Holds a sliding pull film against the palm side of a moving toy-finger segment, just ahead of a joint. The same piece must serve two segments.
- Datum: centre of the upper face, x to the fingertip. The joint behind lies 6 mm above the face, at x = −16 in one segment and −20.5 in the other.
- The segment's two cheeks, 2 mm thick and 9.5 mm apart, have a recess 10.2 mm long about x = 0. At its middle each has a tab 5 mm wide, centred at y = ±5.75, with necks from 2 mm below the face.
- The film is 8.8 mm wide and pulls 9 N. When the joint is bent 65° it turns about half of that at the guide's rear end if this lies at x = −5, but 53° to 65°, by segment, if it lies at x = −12.5.
- Nothing may reach behind x = −16.
- Fingers stand 30 mm apart.
- 40,000 a year, for dry indoor play.

Bent fully, the joint makes the film press on the rear end with up to 2 × 9 × sin 32.5° = 9.7 N. The further back that end lies, the less the film cuts across the joint, so I add a tail.

The middle is a 10 × 18.5 mm plate. It drops into the recess with 0.2 mm to spare and has a 5.2 × 2.2 mm slot for each tab. The tail is 9 mm wide, to pass between the cheeks, and reaches x = −12.5, short of the nearer joint. It ends in a fork whose notch narrows from 4.4 to 1.8 mm.

I cut it by laser from 2 mm plywood, which matches the tabs' necks. The grain runs along the tail, although the piece is slightly longer across, because the tail is what bends: 9 × sin 65° = 8.2 N presses square to it, and 8.2 N × 7.5 mm over 6 mm³ is about 10 MPa, which plywood bears along its face grain. The laser leaves the edges square, so the film will rub at the fork and wear there first.

CAD program (FreeCAD, mm):

```python
"""Forked guide. The origin is on the lower face, 2 mm below the brief's datum."""

import FreeCAD as App
import Part
from FreeCAD import Vector

PLY = 2
PLAY = 0.2  # slot over tab
CHANNEL = 9.5  # between the cheeks
CHEEK_Y = (CHANNEL + PLY) / 2
NOSE_WIDE = 9
GUIDE_TAB = 5
GUIDE_LONG = 10
GUIDE_WIDE = 18.5
FORK_HALF = [(-9.5, 0.9), (-12.5, 2.2), (-12.5, NOSE_WIDE / 2, 0.5), (-GUIDE_LONG / 2, NOSE_WIDE / 2)]


def both_sides(half):
    return [*half, *((x, -y, *r) for x, y, *r in reversed(half))]


def outline(points):
    corners = [Vector(p[0], p[1], 0) for p in points]
    solid = Part.Face(Part.makePolygon(corners + corners[:1])).extrude(Vector(0, 0, PLY))
    for x, y, radius in [p for p in points if len(p) > 2]:
        middle = Vector(x, y, PLY / 2)
        solid = solid.makeFillet(radius, [e for e in solid.Edges if e.CenterOfMass.distanceToPoint(middle) < 1e-4])
    return solid


def slot(at, length, width, play=PLAY):
    length, width = length + play, width + play
    return Part.makeBox(length, width, PLY + 2, Vector(at[0] - length / 2, at[1] - width / 2, -1))


def cheek_slots(width):
    return [slot((0, side * CHEEK_Y), width, PLY) for side in (-1, 1)]


guide = Part.makeBox(GUIDE_LONG, GUIDE_WIDE, PLY, Vector(-GUIDE_LONG / 2, -GUIDE_WIDE / 2, 0))
guide = guide.makeFillet(2, [e for e in guide.Edges if e.BoundBox.ZLength > PLY / 2])
for cutter in cheek_slots(GUIDE_TAB):
    guide = guide.cut(cutter)
guide = guide.fuse(outline(both_sides(FORK_HALF))).removeSplitter()

result = guide
Part.show(result)
```
